The feed cord of a power strip must not slip out of its C20 inlet, so a piece in front of the inlet's flange has to give its two latches a hold. Measured from the flange's face and centre, the flange is 56 x 30 mm with M3 screws at x ±24, which can hold this piece too; the cord's connector body needs a passage of 34 x 25, and its latches, 9.5 mm wide, sit on the body's short sides and hook outward behind an edge 9 mm in front of the flange. A pull of 100 N on the cord is shared by both latches. The tool may have no slides, the air reaches 50 °C, and 4,000 are made a year.

Two hooks at a set height above a frame suggest a moulding, and I use flame-retardant PA6-GF30 because it sits round a mains connector.

A 3 mm plate covers the flange and shares its screws. Its opening is 35 x 26, half a millimetre a side round the connector. At each short side an ear 18 wide and 2.5 thick rises to 12 mm. A window through the ear ends 9 mm up, and the latch hooks under the bridge that remains.

Such a window would normally need a slide. Here a core rises through the plate from the flange side and forms it, with 3 degrees of taper where it shuts off along the ear.

The bridge is 3 mm deep and spans 10. With 50 N in its middle and no help from its ends, it sees about 45 MPa, which this material should carry; a pull test must confirm it.

CAD program (CadQuery, mm):

```python
"""Cord retainer. Lies on the inlet's flange, under its two screws; the latches of a locking cord catch in its ears."""

import cadquery as cq

M3_CLEAR = 3.2
LEAD_IN = 0.6
DRAFT = 0.6
INLET_SCREW_PITCH = 48
INLET_FLANGE, INLET_FLANGE_R = (INLET_SCREW_PITCH + 8, 30), 4
RETAINER_T, RETAINER_OPENING = 3, (35, 26)  # clears the body of a C19 connector
EAR, EAR_H, EAR_WINDOW, CATCH_H, SHUT_OFF = (2.5, 18), 12, (3.7, 11), 9, 3  # take the latches of a locking cord
EAR_PITCH = RETAINER_OPENING[0] + EAR[0]


def ear_windows():
    """The room under the cord retainer's two catches."""
    return (
        cq.Workplane("XY")
        .rarray(EAR_PITCH, 1, 2, 1)
        .rect(*EAR_WINDOW)
        .extrude(CATCH_H, taper=SHUT_OFF)
    )


windows = ear_windows()
opening = cq.Workplane("XY").rect(*RETAINER_OPENING).extrude(RETAINER_T).edges("|Z").fillet(3)
ears = (
    cq.Workplane("XY")
    .workplane(offset=RETAINER_T)
    .rarray(EAR_PITCH, 1, 2, 1)
    .rect(*EAR)
    .extrude(EAR_H - RETAINER_T, taper=DRAFT)
)
retainer = (
    cq.Workplane("XY")
    .rect(*INLET_FLANGE)
    .extrude(RETAINER_T)
    .edges("|Z")
    .fillet(INLET_FLANGE_R)
    .faces(">Z")
    .workplane(origin=(0, 0, 0))
    .rarray(INLET_SCREW_PITCH, 1, 2, 1)
    .hole(M3_CLEAR)
    .cut(opening)
    .union(ears)
    .faces(">Z")
    .edges()
    .chamfer(LEAD_IN)
    .cut(windows)
)

result = retainer
```
